We need the fixed axle that a jib crane's head turns on; 200 a year. Heights are from the column cap's top face.

The cap has an 80 mm pilot bore, 14 deep, and six M12 threads on a 104 mm circle. Two 32012 X tapered roller bearings (60 bore, 23 wide) sit back to back, with their back faces at 44 and 176. The head is lowered on and lifted off by hand with its seal and lower bearing in place. That seal runs on 70 mm, between 32 and 42. A KM12 nut (M60x2) with an MB12 tab washer sets the bearings from above. The turning hub's underside is at 31. At 192 a slip ring screws in with an M24x1.5 stem, 14 long, and an 8 mm mains cable must reach it from below.

Worst load: 3.2 kN down, with either 6 kN sideways at 110, or 3.5 kN there and a tilting moment of 1 kN m. It's greased and sealed.

I turn it from C45 bar, with both bearing seats in one chucking so that they share an axis. The seats are 59.98 mm, a sliding fit, because the head has to come off by hand. The lower cone stands on the shoulder of the 70 mm seal land, in a 1.4 mm fillet.

At that shoulder the tilting moment and 3.5 kN × 66 mm bend the shaft with at most 1.2 kN m. With the 22.5 mm bore that makes about 60 MPa, so the bore for the cable costs nothing that matters. Its top is opened for the slip ring's M24x1.5 thread.

The flange is 130 across and 16 thick. M12 cap screw heads then end at 28, 3 mm under the turning hub. A 79.96 mm pilot centres it in the cap. Above the upper cone a 57 mm relief lets the M60x2 thread run out, and an 8 mm slot, 2.5 deep, takes the washer's tab.

CAD program (CadQuery, mm):

```python
"""Spindle. Both cones slide on, as in a wheel hub, so that the head is lowered and lifted with its seal in place."""

import cadquery as cq

CLEAR = {3: 3.4, 4: 4.5, 5: 5.5, 6: 6.6, 8: 9, 10: 11, 12: 13.5}  # ISO 273 medium
FINE = 1.5  # pitch of glands, sockets and hollow threads
LEAD_IN = 1
SLIDING = 0.02  # play of a journal in a ring that is pushed on by hand
SLEW_BEARING = (60, 95, 23, 23, 17.5)  # 32012 X: bore, outside, width, cone, cup
SLEW_SEAL = (70, 95, 10)
SLEW_LOW, SLEW_HIGH = 44, 176  # the cones' back faces, over the spindle's flange face
SPINDLE_TOP, SPINDLE_BORE = 192, 22.5
SPINDLE_FLANGE_D, SPINDLE_FLANGE_T = 130, 16
SPINDLE_PILOT_D, SPINDLE_PILOT = 80, 12
SPINDLE_CIRCLE, SPINDLE_SCREWS = 104, 6
TAB_W = 8
TAB_DEPTH = 2.5


def steps(start, *rows):
    """Half section of a stepped shaft or bore: from z = start, each row is (diameter, the z where it ends)."""
    points = [(0, start)]
    for d, end in rows:
        points += [(d / 2, points[-1][1]), (d / 2, end)]
    points.append((0, points[-1][1]))
    return cq.Workplane("XZ").polyline(points).close()


def rims(*rows):
    """Picks the round edges about the z axis, each named by (diameter, z)."""
    return lambda e: e.geomType() == "CIRCLE" and any(
        abs(2 * e.radius() - d) < 0.06 and (e.Center() - cq.Vector(0, 0, z)).Length < 0.01 for d, z in rows
    )


play = SLIDING

d = SLEW_BEARING[0]
spindle = (
    steps(-SPINDLE_PILOT, (SPINDLE_PILOT_D - 0.04, 0), (SPINDLE_FLANGE_D, SPINDLE_FLANGE_T), (SLEW_SEAL[0], SLEW_LOW),
          (d - play, SLEW_HIGH + 1), (d - 3, SLEW_HIGH + 4.5), (d, SPINDLE_TOP))  # M60x2 for the KM12 nut
    .revolve(360, (0, 0), (0, 1))
    .edges().filter(rims((SPINDLE_PILOT_D, -SPINDLE_PILOT), (SPINDLE_FLANGE_D, 0),
                         (SPINDLE_FLANGE_D, SPINDLE_FLANGE_T), (SLEW_SEAL[0], SLEW_LOW)))
    .chamfer(LEAD_IN)
    .edges().filter(rims((d, SPINDLE_TOP))).chamfer(1.5)
    .edges().filter(rims((d, SLEW_LOW))).fillet(1.4)
    .faces(">Z").workplane(origin=(0, 0, SPINDLE_TOP))
    .cboreHole(SPINDLE_BORE, SPINDLE_BORE + FINE, 16)
)

screws = (
    cq.Workplane("XY")
    .polarArray(SPINDLE_CIRCLE / 2, 30, 360, SPINDLE_SCREWS)
    .circle(CLEAR[12] / 2)
    .extrude(SPINDLE_FLANGE_T)
)

# slot for the tab washer
slot = (
    cq.Workplane("YZ", origin=(d / 2 - TAB_DEPTH, 0, SPINDLE_TOP))
    .slot2D(2 * (SPINDLE_TOP - SLEW_HIGH + 2) + TAB_W, TAB_W, 90)
    .extrude(TAB_W)
)

result = spindle.cut(screws).cut(slot)
```
